Yearly need: 200, two for each robot arm. This is the driven gear of the middle stage in a three-stage spur reducer.

It sits on a ground shaft seat of 30.03 mm, against the end face of the shaft's own pinion, which is the datum. A key 8 wide and 16 long stands 3 mm out of the seat, centred 10 mm behind the datum. The driving pinion has 17 teeth of module 2, 20°, is case-hardened and lies on a parallel shaft 90 mm away. It reaches from 2 mm ahead of the datum to 24 mm behind. The centre distance can't be adjusted, and errors may close it by 0.1 mm.

Other gears pass the rim 3 mm ahead of the datum and 24 mm behind it. Peak torque is 240 N m, top speed 162 rpm, in an oil bath.

A centre distance of 90 mm at module 2 leaves 73 teeth for this wheel, 150 mm over the tips. I make it 22 mm wide: the pinion covers it fully, and the neighbouring gears clear it by 3 and 2 mm. At 240 N m the teeth carry 3.3 kN, about 170 MPa at the root.

Quenching a finished wheel would distort its teeth. So I use tempered 42CrMo4, grind the bore and hob the teeth last, running true to it. Each tooth is 0.04 mm thin. With the same on the pinion that gives 0.08 mm of play, and 0.1 mm of centre error uses up 0.073.

The bore is 0.03 mm tight on its seat, which I estimate holds 260 N m alone; the keyway is a reserve. Eight 25 mm holes on an 86 mm circle take out 0.7 kg, and the keyway lies between two of them.

The part in CadQuery (millimetres):

```python
"""Second wheel.

Z is the shaft's axis and points ahead. The datum, the end face of the shaft's pinion, is at Z = -43; the wheel reaches back from it to Z = -65.
"""

import math
import cadquery as cq

KEYS = {2: (2, 1.2, 1), 3: (3, 1.8, 1.4), 4: (4, 2.5, 1.8), 5: (5, 3, 2.3), 8: (7, 4, 3.3)}  # DIN 6885 by width: height, depth in shaft and hub
BACKLASH = {0.8: 0.035, 1: 0.035, 1.25: 0.025, 1.5: 0.04, 2: 0.04, 2.5: 0.05}  # off each spur tooth, by module


def polar(radius, angle, about=(0, 0)):
    return about[0] + radius * math.cos(math.radians(angle)), about[1] + radius * math.sin(math.radians(angle))


def bolt_circle(diameter, count, start=0, about=(0, 0)):
    return [polar(diameter / 2, start + 360 * k / count, about) for k in range(count)]


def half_tooth(module, teeth, radius, backlash):
    """Half the angle, in degrees, that a 20 degree involute tooth takes at a radius."""
    pressure = math.radians(20)
    here = math.acos(min(1, module * teeth / 2 * math.cos(pressure) / radius))
    return math.degrees((math.pi / 2 - backlash / module) / teeth + math.tan(pressure) - pressure - math.tan(here) + here)


def tip_diameter(gear):
    return gear[0] * (gear[1] + 2)


def spur_teeth(blank, gear):
    """Cuts the gaps of a spur gear (module, teeth, from, to); a tooth stands on +X."""
    module, teeth, start, end = gear
    root, tip = module * (teeth / 2 - 1.25), module * (teeth / 2 + 1.1)
    flank = [(r, half_tooth(module, teeth, r, BACKLASH[module])) for r in (root, (root + tip) / 2, tip)]
    outline, pitch = cq.Workplane("XY", origin=(0, 0, start)), 360 / teeth
    for k in range(teeth):
        rising, falling = ([polar(r, k * pitch + side * half) for r, half in flank] for side in (-1, 1))
        outline = outline.lineTo(*rising[0]) if k else outline.moveTo(*rising[0])
        outline = (
            outline.threePointArc(rising[1], rising[2])
            .lineTo(*falling[2])
            .threePointArc(falling[1], falling[0])
        )
    return blank.intersect(outline.close().extrude(end - start))


SECOND_WHEEL = (2, 73, -65, -43)
SECOND_BORE, SECOND_KEY = 30, 8
WHEEL_WINDOWS, WHEEL_WINDOW = bolt_circle(86, 8, 22.5), 25

start, end = SECOND_WHEEL[2:]
width = end - start
base = cq.Workplane("XY", origin=(0, 0, start))

blank = (
    base.circle(tip_diameter(SECOND_WHEEL) / 2)
    .circle(SECOND_BORE / 2)
    .extrude(width)
    .edges("%CIRCLE")
    .chamfer(0.5)
)
keyway = base.box(SECOND_BORE / 2 + KEYS[SECOND_KEY][2], SECOND_KEY, width, centered=(False, True, False))
windows = base.pushPoints(WHEEL_WINDOWS).circle(WHEEL_WINDOW / 2).extrude(width)

result = spur_teeth(blank, SECOND_WHEEL).cut(keyway).cut(windows)
```
